This part ends a sanitary tube so that a gasket and hinged clamp can join it to the next fitting. Distances run from the sealing face.

- Tube: 38.1 mm outside, 1.65 mm wall, welded on without filler, 25 to 32 mm from the face.
- Clamp: needs a 50.5 mm rim, 2.85 mm thick at the edge, back sloping 20° from the face; wedging load up to 12 kN.
- Gasket: 35.5 mm opening; bead 1.6 mm high on a 43.5 mm circle. It is either round, R1.6, or slim, with an R1.2 nose, 23° flanks and an R0.8 flare to 4.0 mm at the root.
- Pressure: 10 bar, with no yielding at 24 bar.
- Contact: food, water with some chloride, hot caustic and acid rinses, steam at 135 °C.
- Product surfaces Ra 0.8 µm or finer; the bore must drain.
- Mass: 80 g at most.
- Quantity: 30,000 a year.

Chloride and welding together point to 316L: molybdenum resists pitting, and low carbon protects the weld zone. I turn it from hollow bar, then polish and passivate it.

The bore is 34.8 mm straight through, level with the tube's, so nothing stops it draining. The weld end is square with 0.1 mm edge breaks, because a weld without filler needs the full wall. At 24 bar the neck sees 2.4 × 18.2 / 1.65 = 26 MPa, so it needs no thickening. A length of 28.6 mm sits near the middle of the allowed range.

The groove has an R1.6 bottom for the round bead. Its 23° walls and R0.4 lips open to 4.0 mm at the face, which just takes the slim bead's flare. At the thinnest place, 2.3 mm of metal remains behind it.

An R2 fillet joins cone to neck without a dirt-holding corner, and leaves the clamp a straight seat 4.5 mm wide radially.

The part in CadQuery (millimetres):

```python
"""Ferrule. The sealing face lies on z = 0, and the neck points along +z."""

from math import radians, sin, tan
import cadquery as cq

LENGTH = 28.6
TUBE_D = 38.1
WALL = 1.65
BORE_D = TUBE_D - 2 * WALL  # straight through, with no step or tube stop
END_BREAK = 0.1  # deburred only: the end stays square, for a weld without filler
BORE_BREAK = 0.1  # both mouths; at the sealing face it ends inside the gasket's 35.5 opening
FLANGE_D = 50.5
RIM = 2.85
CONE_ANGLE = 20
FACE_EDGE_R = 0.3
CONE_EDGE_R = 0.6
ROOT_R = 2
ROOT_Z = RIM + (FLANGE_D - TUBE_D) / 2 * tan(radians(CONE_ANGLE))  # where the cone meets the neck
GROOVE_D = 43.5
GROOVE_DEPTH = 1.6
GROOVE_ANGLE = 23  # each wall, from the axis
GROOVE_R = 1.6
LIP_R = 0.4
VEE_DEPTH = GROOVE_DEPTH - GROOVE_R + GROOVE_R / sin(radians(GROOVE_ANGLE))  # where the walls would meet
VEE_HALF = VEE_DEPTH * tan(radians(GROOVE_ANGLE))


def corner(r, z):
    """The corner of a half section that lies nearest to radius r and height z."""
    return cq.selectors.NearestToPointSelector((r, z, 0))


bore, tube, flange, groove = BORE_D / 2, TUBE_D / 2, FLANGE_D / 2, GROOVE_D / 2

# Flange and neck
section = (
    cq.Sketch()
    .polygon(
        [(bore, 0), (flange, 0), (flange, RIM), (tube, ROOT_Z), (tube, LENGTH), (bore, LENGTH), (bore, 0)]
    )
    .vertices(corner(flange, 0)).fillet(FACE_EDGE_R).reset()
    .vertices(corner(flange, RIM)).fillet(CONE_EDGE_R).reset()
    .vertices(corner(tube, ROOT_Z)).fillet(ROOT_R).reset()
    .vertices(corner(tube, LENGTH)).chamfer(END_BREAK).reset()
    .vertices(corner(bore, 0) + corner(bore, LENGTH)).chamfer(BORE_BREAK).reset()
)

# Gasket groove
lips = [(groove - VEE_HALF, 0), (groove + VEE_HALF, 0)]
section = (
    section.polygon([*lips, (groove, VEE_DEPTH), lips[0]], mode="s")
    .vertices(corner(groove, VEE_DEPTH)).fillet(GROOVE_R).reset()
    .vertices(corner(*lips[0]) + corner(*lips[1])).fillet(LIP_R).reset()
)

result = cq.Workplane("XZ").placeSketch(section).revolve(360, (0, 0, 0), (0, 1, 0))
```
